- A cross beam from which a heating coil hangs inside a round steel shell.
- Datum: the shell's axis. The shell's wall lies 379.5 to 381 mm out and has two opposite holes of 34.2 mm, in which the beam rests.
- Two straps, 3 mm thick, carry the coil. They hang on the beam 317 to 320 mm out on each side, also by 34.2 mm holes.
- Load: coil and water, about 180 kg, shared by the straps.
- The beam goes in from the side after the coil. It must not work its way out, and the straps must not slide inward.
- Free space outside the shell: 50 mm each side.
- It crosses the flue gas, estimated at 450 to 600 °C.
- One a machine, 300 a year.

Round holes and a sideways entry call for a round beam. Pipe of 33.7 x 4.5 mm in stainless steel 304H fits them with 0.5 mm of play. It is sawn to 800 mm, which leaves 19 mm outside the shell at each end, then cross drilled. 304H needs no paint.

Each strap carries 883 N, 62 mm inside its support, so the moment is 55 N m. Four 6 mm cross holes take pins. The outer pair, 384.5 mm out, are spring pins and stop the pipe from leaving the shell; the inner pair, at 313 mm, stops the straps from sliding in. Spring pins would not do that for long: the inner pair sits in the flue gas, where they would lose their spring and could drop out of their upright holes. These two are therefore stainless split pins, 5 x 50 mm, put in from above and their legs bent apart round the pipe. Eyes and legs lie across the beam, because the straps begin only 3.5 mm from the pins' middles.

The holes run vertically, where bending is greatest. The section modulus there is about 2,000 mm³, and the net stress 27 MPa. That is low on purpose, but the steel matters too: under a steady load at 600 °C creep decides, not yield strength. S235 keeps about half its yield strength at that heat, yet it creeps, and at 27 MPa breaks after something like a thousand hours, which would drop the coil towards the burner. Hence 304H, which bears roughly 90 MPa at 600 °C for 100,000 hours, over three times the stress here. Slow sagging in the hottest gas remains to be tested.

The part in FreeCAD (millimetres):

```python
"""Coil hanger, of stainless steel 304H."""

import FreeCAD as App
import Part
from FreeCAD import Vector

BOTH = (-1, 1)
WRAP_R = 381
COIL_D = 33.7
COIL_R = 300
HANGER_D = 33.7
HANGER_WALL = 4.5
HANGER_L = 800
HANGER_PIN = 6
BLANKET_R = COIL_R + COIL_D / 2

HANGER_PINS_X = [s * r for r in (WRAP_R + HANGER_PIN / 2 + 0.5, BLANKET_R - HANGER_PIN / 2 - 0.5) for s in BOTH]  # spring pins outside the wrap, and split pins inside the straps

pins = [Part.makeCylinder(HANGER_PIN / 2, 2 * HANGER_D, Vector(x, 0, -HANGER_D)) for x in HANGER_PINS_X]

start = Vector(-HANGER_L / 2, 0, 0)
along = Vector(1, 0, 0)
pipe = Part.makeCylinder(HANGER_D / 2, HANGER_L, start, along)
pipe = pipe.cut(Part.makeCylinder(HANGER_D / 2 - HANGER_WALL, HANGER_L, start, along))
pipe = pipe.rotated(Vector(0, 0, 0), along, 90)  # turns the seams clear of the pin holes
pipe = pipe.cut(pins)

result = pipe
Part.show(result)
```
